When a hinged leg swings inward by 40° from square, a rubber buffer stops it; a pair of these parts holds that buffer under a horizontal rail. The rail is a tube, 60 mm wide and 80 mm high, and its centre line passes through the leg's pin. With the pin as datum, the middle of the buffer's 90 × 90 mm base lies 291 mm inward and 121 mm down, parallel to the leaning leg. The blow is 10 kN for the pair at every dip, square to the base. Bath splashes reach this place. Each year takes 96.

The rail is hollow, so a bracket under its lower wall would dent it. Two flat plates on its sides instead lead the blow straight into the webs.

Each is 8 mm stainless 304, laser-cut. The upper part laps the web by 60 mm over a length of 200 mm for the weld. Below the rail the outline runs to a 90 mm edge at the leg's angle, which supports the buffer's base across its full length.

The outline extends inward from that edge, behind the buffer, so the force crosses the rail's lower edge only 26 mm from the middle of the lap. For 5 kN a plate, the moment left at the rail's lower edge is only 0.08 kN m, under 2 MPa on a section 200 × 8 mm. The edge itself bears 5,000 / (90 × 8) = 7 MPa.

The part in build123d (millimetres):

```python
"""Swing stop. Lies on the rail's side; x runs inward and y down from the leg's pin. Its sloping edge carries the buffer's plate."""

from collections import namedtuple
from math import cos, radians, sin
from build123d import *

Section = namedtuple("Section", "w h wall")
Plate = namedtuple("Plate", "l w t")
Round = namedtuple("Round", "d l")
X = Vector(1, 0, 0)
RAIL = Section(60, 80, 4)
LEG_LEAN = 40
LEG = Section(120, 80, 5)
SWING_STOP_L, SWING_STOP_T, SWING_STOP_LAP = 200, 8, 60  # two to a leg, lapped on the rail's webs
SWING_BUFFER, SWING_BUFFER_AT, BUFFER_PLATE, STRIKER = Round(80, 63), 280, Plate(90, 90, 12), Plate(100, 60, 10)  # the buffers also keep the legs insulated
SWING_BUFFER_OFF = LEG.w / 2 + STRIKER.t + SWING_BUFFER.l

lean, top = radians(LEG_LEAN), RAIL.h / 2 - SWING_STOP_LAP
near, far = (Vector(sin(lean), cos(lean)) * (SWING_BUFFER_AT + end * BUFFER_PLATE.l / 2) + Vector(cos(lean), -sin(lean)) * (SWING_BUFFER_OFF + BUFFER_PLATE.t) for end in (-1, 1))
with BuildPart() as part:
    with BuildSketch():
        Polygon((near.X, top), (near.X + SWING_STOP_L, top), (near.X + SWING_STOP_L, RAIL.h / 2), far + X * 10, far, near, align=None)
    extrude(amount=SWING_STOP_T)

result = part.part
```
